- Joins a port in a steel pump head to a standard 1/4 in compression fitting. Datum: the port's flat seat, z = 0, 12 mm across and sunk 1.2 mm into the head.
- Port: M8 x 0.75 thread, 7.15 mm deep. A flat floor at z = -8.3 has a 3.2 mm passage in its middle.
- The fitting takes a hard, round end of 6.35 mm, 14 mm deep, and grips it with ferrules. Its nut needs 4.5 mm of free length in front of it.
- Resist must not get into the thread, where it would dry and shed particles.
- It must be held by a spanner while the fitting is tightened.
- Photoresist and PGMEA, up to 8 bar.
- 900 a year.

To keep resist out of the thread, the seal goes ahead of it. A land 4.6 mm across butts on the port's floor and carries an O-ring of 4.5 x 1 mm in a height of 0.8 mm, so the floor fixes the squeeze at 20%. The M8 x 0.75 thread follows, with a relief under the collar.

The collar must not stop the land short of the floor: with both at a plain 8.3 mm, a port 0.1 mm too deep would halve the squeeze. So the nose is made 8.3 +0.05/0 mm long from the collar, and the head's designer is asked for a port 8.3 0/-0.05 mm deep from its seat. The land then touches first, with the collar at most 0.1 mm clear of the seat.

The material is 316L, for the solvents and for a wall that ferrules can grip: 1.6 mm round a 3.2 mm bore. The stub is turned from a slug in two chuckings.

An 11 mm collar fits the sunk seat. Above it, 6.3 mm of hexagon, 3/8 in across flats, takes the spanner. The hexagon's corners lie on the same 11 mm circle, so it needs no thicker stock. The tube end is 18.5 mm long: 14 mm inside the fitting and 4.5 mm free.

The part in build123d (millimetres):

```python
"""Stub. z = 0 is the head's face, 1.2 mm above the port's seat; the tube end points up."""

from collections import namedtuple
from math import cos, radians, sin
from build123d import *

Nose = namedtuple("Nose", "d pitch core relief thread_end tap depth land gland")
STUB_NOSE = Nose(8, 0.75, 7, 1.2, 6, 7.15, 8.3, 4.6, 0.8)  # O-ring 4.5 x 1; depth 8.3 +0.05/0 from the collar, so that the land touches first
BOSS_D = 11
BOSS_L = 7.5
BOSS_SUNK = 1.2
STUB_GAP = 4.5
STUB_HEX = 6.3
STUB_BORE = 3.2
TUBE = 6.35
INSERT = 14
UP = (Align.CENTER, Align.CENTER, Align.MIN)


def polar(d, *angles, at=(0, 0)):
    return [(at[0] + d / 2 * cos(radians(a)), at[1] + d / 2 * sin(radians(a))) for a in angles]


def rod(d, z0, z1, mode=Mode.ADD):
    with Locations((0, 0, min(z0, z1))):
        Cylinder(d / 2, abs(z1 - z0), align=UP, mode=mode)


def cone(d0, z0, d1, z1, mode=Mode.ADD):
    with Locations((0, 0, z0)):
        Cone(d0 / 2, d1 / 2, z1 - z0, align=UP, mode=mode)


def nose_end(nose):
    """The end that fills the port, down from the current places."""
    lead = (nose.d - nose.core) / 2
    rod(nose.land, -nose.depth, 0)
    rod(nose.core, nose.gland - nose.depth, 0)
    rod(nose.d, lead - nose.thread_end, -nose.relief)
    cone(nose.core, -nose.thread_end, nose.d, lead - nose.thread_end)


HEX_CORNERS = polar(BOSS_D, *range(30, 360, 60))  # 3/8 in across flats
boss = BOSS_L
corners = HEX_CORNERS
flats = STUB_HEX

with BuildPart() as p:
    with BuildSketch(Plane.XY.offset(boss)):
        Polygon(*corners, align=None)
        Circle(BOSS_D / 2, mode=Mode.INTERSECT)
    extrude(amount=-flats)
    rod(BOSS_D, -BOSS_SUNK, boss - flats)
    rod(TUBE, boss, boss + STUB_GAP + INSERT)
    with Locations((0, 0, -BOSS_SUNK)):
        nose_end(STUB_NOSE)
    Hole(STUB_BORE / 2)

result = p.part
```
